The hose that feeds a robot's tool slides through a guide on the back of the arm, and its lines plug on beside it. One part is to carry the guide and the couplings. Positions are from the middle of a pad on the arm's back; x is toward the tool.
- Pad: 36 long by 72 wide, with two M8 threads, 14 deep, at 22 to either side.
- Guide: a rubber grommet that snaps into a 56 mm hole in 4 mm sheet. Hose axis along x, 54 above the pad, sheet at x 22 to 26.
- Three bulkhead couplings, M20 with nuts 24 across flats, in the same plane: 30 above the pad, at 79, 109 and 139 to the right.
- The hose may drag with 150 N along x.
- Weld spatter and dust.
- 1,000 a year.

Guide and couplings lie in one upright plane and the screws in a level one, so a single bent sheet is enough: laser-cut S235 with one bend, powder-coated. The grommet asks for 4 mm.

The sheet is 220 mm wide. Round the guide it stands 96 high, which leaves 14 mm above the 56 hole. To the right it drops to a wing 48 high, just enough for the three 20.4 mm holes, so that side stays low. The couplings' nuts, nearly 28 over their corners, keep 2 mm between them at a pitch of 30 and clear the bend.

The hose's 150 N acts 50 mm above the foot: 7.5 N m. Counting only the 128 mm of width round the guide, the bend sees 22 MPa. Two M8 screws hold the foot.

The model, in CadQuery:

```python
"""Ring bracket. The middle of the pad is at (190, 0, 256); x is toward the tool, y to the left, z up."""

import cadquery as cq

CLEAR = {3: 3.4, 4: 4.5, 5: 5.5, 6: 6.6, 8: 9, 10: 11, 12: 13.5, 16: 18, 20: 22}
BULKHEAD_HOLE = 20.4  # for a fitting M20 x 1.5
PAD_TOP = 256
RING_PAD = [(190, -22), (190, 22)]  # x and y of the M8 threads under the bracket
X0, X1, TOP = 172, 216, 352  # free edge of the foot, outer face and top of the upright
T, R = 4, 4  # bent sheet: thickness, inside radius
GUIDE_RING, GUIDE_HOLE, RING_BRACKET_HALF = (0, 310), 56, 64  # ring centre: y and z
COUPLING_WING = (-156, 304)  # y and z of the bracket's low right wing, where the tool hose plugs on
COUPLINGS = [(y, 286) for y in (-79, -109, -139)]  # welding return, air, air

# bent sheet
bracket = (
    cq.Workplane("XZ", origin=(0, RING_BRACKET_HALF, 0))
    .moveTo(X0, PAD_TOP)
    .lineTo(X1 - T - R, PAD_TOP)
    .tangentArcPoint((X1, PAD_TOP + T + R), relative=False)
    .lineTo(X1, TOP)
    .lineTo(X1 - T, TOP)
    .lineTo(X1 - T, PAD_TOP + T + R)
    .tangentArcPoint((X1 - T - R, PAD_TOP + T), relative=False)
    .lineTo(X0, PAD_TOP + T)
    .close()
    .extrude(RING_BRACKET_HALF - COUPLING_WING[0])
)

# room above the low wing
above_wing = (
    cq.Workplane("YZ")
    .moveTo(-200, COUPLING_WING[1])
    .lineTo(-RING_BRACKET_HALF, COUPLING_WING[1])
    .lineTo(-RING_BRACKET_HALF, 400)
    .lineTo(-200, 400)
    .close()
    .extrude(300)
    .edges("|X")
    .fillet(4)
)

# holes in the upright and in the foot
upright = cq.Workplane("YZ", origin=(X1 - T - 1, 0, 0))
guide_hole = upright.pushPoints([GUIDE_RING]).circle(GUIDE_HOLE / 2).extrude(T + 2)
coupling_holes = upright.pushPoints(COUPLINGS).circle(BULKHEAD_HOLE / 2).extrude(T + 2)
pad_holes = (
    cq.Workplane("XY", origin=(0, 0, PAD_TOP - 1))
    .pushPoints(RING_PAD)
    .circle(CLEAR[8] / 2)
    .extrude(T + 2)
)

result = bracket.cut(above_wing).cut(guide_hole).cut(coupling_holes).cut(pad_holes)
```
